Small wheels beside the mower's cutting deck keep it from scalping humps. Each wheel's axle sits in an upright plate, and that plate needs holding off the deck's round skirt. Design the piece that does it, used in pairs at the two front wheels: 1200 a year, and one shape should serve left, right, upper and lower.

Datum: the axle, on the plate's outer face; x forward, y outboard. The plate is 66 mm wide, 76 mm high and 4.8 mm thick. The skirt is a cylinder of 340 mm radius about x −197, y −357. Its bare surface runs from 41 mm below the axle to 56 mm above it.

The wheel's middle is 23 mm outboard of the datum face. On a hump it takes 600 N upward, or rearward against a kerb. Wet grass and hosing.

Two flat shelves, one near the top and one near the bottom of the plate, make a box with plate and skirt. Upward load then becomes push and pull in the shelves, where thin sheet is strong, though it also bends each one: 300 N × 38 mm / 102 mm³ = 112 MPa. So this is a plain piece of 3 mm S235, laser-cut.

It is as wide as the plate, 66 mm, and its inner end is cut to the skirt's 340 mm radius, so it meets the skirt without a gap for welding. The arc fits at any height and anywhere round the skirt, so a jig must hold shelves and plate in place. Because the skirt curves away, one edge is about 54 mm long and the other 102.

The kerb case bends the shelves in their own plane. At mid-width the lever from wheel to skirt is about 103 mm, so 600 N gives 62 N m. Shared by two shelves of 2207 mm³ that is 14 MPa.

There is no bend and no marked face, so turning the piece over gives the other side of the machine.

The part in FreeCAD (millimetres):

```python
"""Front gauge shelf."""

import FreeCAD as App
import Part
from FreeCAD import Vector

T30 = 3.04
T48 = 4.76
DECK_X = 420
DECK_R = 340
GAUGES = ((276, 381), (617, 357))
GAUGE_PLATE = (33, 38)  # half its width and height


def gauge_shelf(k):
    """Two of them carry a gauge plate; the deck lies toward -y.

    x and y start at the axle, on the plate's outer face; z = 0 is the middle of the sheet, 35 above or below the axle.
    """
    x, y = GAUGES[k]
    shelf = Part.makeBox(2 * GAUGE_PLATE[0], 125 - T48, T30, Vector(-GAUGE_PLATE[0], -125, -T30 / 2))
    deck = Part.makeCylinder(DECK_R, 40, Vector(DECK_X - x, -y, -20))
    return shelf.cut(deck)


result = gauge_shelf(1)
Part.show(result)
```
